Drive wheel for a pupil-built floor robot, two per robot, 600 a year. Measure from the motor shaft's shoulder, outward along the shaft.

1. The shaft is Ø5 with two flats 3 apart, running 6 from the shoulder to its end.
2. A child pushes the wheel on by hand, without a tool. It must not work loose in use.
3. The tyre is a rubber ring, 59 inside and 3.5 thick. Fitted, it must measure 69 outside, with its middle plane at 3.2.
4. Two M3 screw heads, Ø5.5, stand behind the wheel, 19.2 from the shaft's axis, with tops 1 short of the shoulder. A key must reach them with the wheel in place.
5. Loads: 34 mN m of torque, and 16 N on the rim when a hand leans on the robot.

Filament prints vary by a tenth or two, too much for a plain press fit on a small shaft. I give the seat 0.2 mm clearance and let ribs do the gripping. Eight short ribs stand 2.7 mm apart across the flats, and four more centre the round sides. They sit near both ends of the 5.6 mm hub, so the wheel can't rock.

The disc is PETG, printed with its outer face down. Its web is 2.6 mm thick, with four openings of 19.4 mm centred 17.5 mm from the axis. Turned to the right place, an opening exposes each screw. A gusset behind each spoke stiffens the web towards the hub.

The groove's floor is 62 mm across, which stretches the tyre by 5% and holds it without glue. Its flanks lie at 45 degrees and touch the round cord.

CAD program (CadQuery, mm):

```python
"""Wheel. Its outer face is z = 0, and z runs inward, to the shaft's shoulder at z = 5.6. The groove's flanks lie at 45 degrees and touch the tyre."""

import math
import cadquery as cq

TYRE_D, TYRE_CORD = 69, 3.5
RIM_D, RIM_W, RIM_DEPTH, WEB = 64, 4.8, 3, 2.6
OPENING_D, OPENING_CIRCLE, OPENINGS = 20, 35, 4
HUB_D, HUB_L = 10, 5.6
GUSSET_W, GUSSET_H, GUSSET_REACH = 3, 2.8, 22
HUB_PLAY, HUB_GRIP, RIB_R, RIB_PITCH = 0.2, 0.3, 0.6, 2.2  # the shaft's flats crush eight short ribs, at a push of about 55 N
RIB_L, RIB_RAMP, RIB_LEVELS = 0.6, 0.6, (1.1, 4.1)
SHAFT_D = 5
FLATS = 3


def corners(grid):
    return [(su * grid[0] / 2, sv * grid[1] / 2) for sv in (1, -1) for su in (-1, 1)]


def row(count, pitch):
    return [(k - (count - 1) / 2) * pitch for k in range(count)]


def crush_rib(length):
    """A rib along z with a ramp at each end."""
    return (
        cq.Workplane("XZ")
        .polyline([(0, -length / 2 - RIB_RAMP), (RIB_R / 2, -length / 2 - RIB_RAMP), (RIB_R, -length / 2), (RIB_R, length / 2),
                   (RIB_R / 2, length / 2 + RIB_RAMP), (0, length / 2 + RIB_RAMP)])
        .close()
        .revolve(360, (0, 0, 0), (0, 1, 0))
    )


rim, floor, mid = RIM_D / 2, TYRE_D / 2 - TYRE_CORD, RIM_W / 2
flat = TYRE_CORD / 2 * math.tan(math.radians(22.5))
mouth = flat + rim - floor
wheel = (
    cq.Workplane("XZ")
    .polyline([(0, 0), (rim - 0.3, 0), (rim, 0.3), (rim, mid - mouth), (floor, mid - flat), (floor, mid + flat), (rim, mid + mouth),
               (rim, RIM_W), (rim - RIM_DEPTH, RIM_W), (rim - RIM_DEPTH - 1, WEB), (HUB_D / 2 + 1, WEB), (HUB_D / 2, WEB + 1),
               (HUB_D / 2, HUB_L), (0, HUB_L)])
    .close()
    .revolve(360, (0, 0, 0), (0, 1, 0))
    .copyWorkplane(cq.Workplane("YX"))
    .polarArray(OPENING_CIRCLE / 2, 0, 360, OPENINGS)
    .cskHole(OPENING_D - 0.6, OPENING_D + 0.4, 90)
)

# A gusset behind each spoke
gusset = (
    cq.Workplane("XZ")
    .polyline([(HUB_D / 2 - 0.5, WEB), (GUSSET_REACH, WEB), (HUB_D / 2 - 0.5, WEB + GUSSET_H)])
    .close()
    .extrude(GUSSET_W / 2, both=True)
)
for k in range(OPENINGS):
    wheel = wheel.union(gusset.rotate((0, 0, 0), (0, 0, 1), 360 / OPENINGS * (k + 0.5)))

# Seat for the 28BYJ-48's flatted shaft
seat = (
    cq.Workplane("XY")
    .circle((SHAFT_D + HUB_PLAY) / 2)
    .extrude(HUB_L)
    .intersect(cq.Workplane("XY").rect(2 * SHAFT_D, FLATS + HUB_PLAY).extrude(HUB_L))
)
wheel = wheel.cut(seat)
wheel = wheel.faces(">Z").edges().filter(lambda e: e.Length() < HUB_D).chamfer(0.4)

# At each end of the seat, four ribs grip the flats and two centre the round sides
rib = crush_rib(RIB_L)
for z in RIB_LEVELS:
    for x, y in corners((RIB_PITCH, FLATS - HUB_GRIP + 2 * RIB_R)) + [(x, 0) for x in row(2, SHAFT_D + 2 * RIB_R)]:
        wheel = wheel.union(rib.translate((x, y, z)))

result = wheel
```
